Through the cab windows of a 1:87 bulldozer model one should see a seat and controls round a driver, and this piece supplies them, 20,000 times a year. The datum is a 1.3 mm hole in the flat deck, on the centre line. The clear window insert that drops over the piece is open inside from 1.6 mm behind the hole to 13.3 mm ahead; it is 13.4 mm wide up to 8 mm ahead, then narrows to 5.5 mm at the front, and its ceiling is 9.2 mm above the deck. The deck itself ends 8.5 mm ahead of the hole. The driver's back stands 3.15 mm ahead of it and he sits 2.1 mm above the deck; he is 4.4 mm wide, and his feet reach 6 mm forward and 1 mm below his seat. Nothing loads it.

Nothing loads this piece and it is seen only through windows, so one grey ABS moulding replaces separate seat and consoles.

A floor plate 1 mm thick follows the window insert's outline with about 0.15 mm of room, so the insert slips over it. The plate is stiff enough to run on past the deck's end to the front window. A 1.1 mm peg, 1.2 mm long, finds the hole in the deck, and glue holds it.

The seat's top is 2.1 mm above the deck. That leaves 1.1 mm down to the floor plate, just enough for the driver's feet. The backrest rises to 7.7 mm behind him. Side consoles stand 7.8 mm apart, clear of his 4.4 mm width, and a front console stands beyond his feet.

Everything rises straight from the floor, and the tall blocks have 1° of draft, so a plain two-part mould makes it.

The model, in CadQuery:

```python
"""Interior. x is forward, y to the driver's left, z up; the mouth of the deck's hole, the brief's datum, is at (13, 0, 36.3)."""

import cadquery as cq

DRAFT = 1
PEG = 1.1
TANK_X = 21.5
HOOD_X = 28.6
DECK_Z = 36.3
CAB_X = 9.3
CAB_Y = 8.8
SEAT_PEG = (13, 0)
SIDES = (-1, 1)


def rect(u0, u1, v0, v1, r):
    return (
        cq.Sketch()
        .push([((u0 + u1) / 2, (v0 + v1) / 2)])
        .rect(abs(u1 - u0), abs(v1 - v0))
        .reset()
        .vertices()
        .fillet(r)
    )


def pad(shape, start, end, lean=0, r=0):
    """Extrudes a sketch in (x, y) along Z; lean is the draft toward the end, r rounds the end."""
    feature = cq.Workplane("XY", origin=(0, 0, start)).placeSketch(shape).extrude(end - start, taper=lean)
    if r:
        feature = feature.faces(">Z").edges().fillet(r)
    return feature


def cab_plan(inset):
    half = [
        (CAB_X + inset, CAB_Y - inset),
        (TANK_X + 0.3 - inset * 0.4, CAB_Y - inset),
        (HOOD_X - 0.2 - inset, 3.8 - inset * 0.5),
    ]
    return half + [(x, -y) for x, y in reversed(half)]


SEAT_Z = 38.4

interior = (
    cq.Workplane("XY", origin=(0, 0, DECK_Z))
    .polyline(cab_plan(2.25))
    .close()
    .extrude(1)
    .edges("|Z")
    .edges("<X")
    .fillet(0.4)
)
interior = interior.union(pad(rect(14.6, 19.4, -2.6, 2.6, 0.5), DECK_Z + 1, SEAT_Z))
interior = interior.union(pad(rect(14.5, 16.1, -2.7, 2.7, 0.5), DECK_Z + 1, 44, DRAFT, 0.4))
interior = interior.union(pad(rect(23.2, 25, -1.6, 1.6, 0.5), DECK_Z + 1, 43.5, DRAFT, 0.4))
for s in SIDES:
    interior = interior.union(pad(rect(15.5, 21, s * 3.9, s * 5.7, 0.4), DECK_Z + 1, 40.2, DRAFT, 0.3))
interior = interior.union(
    cq.Workplane("XY", origin=(*SEAT_PEG, DECK_Z)).circle(PEG / 2).extrude(-1.2)
)

result = interior
```
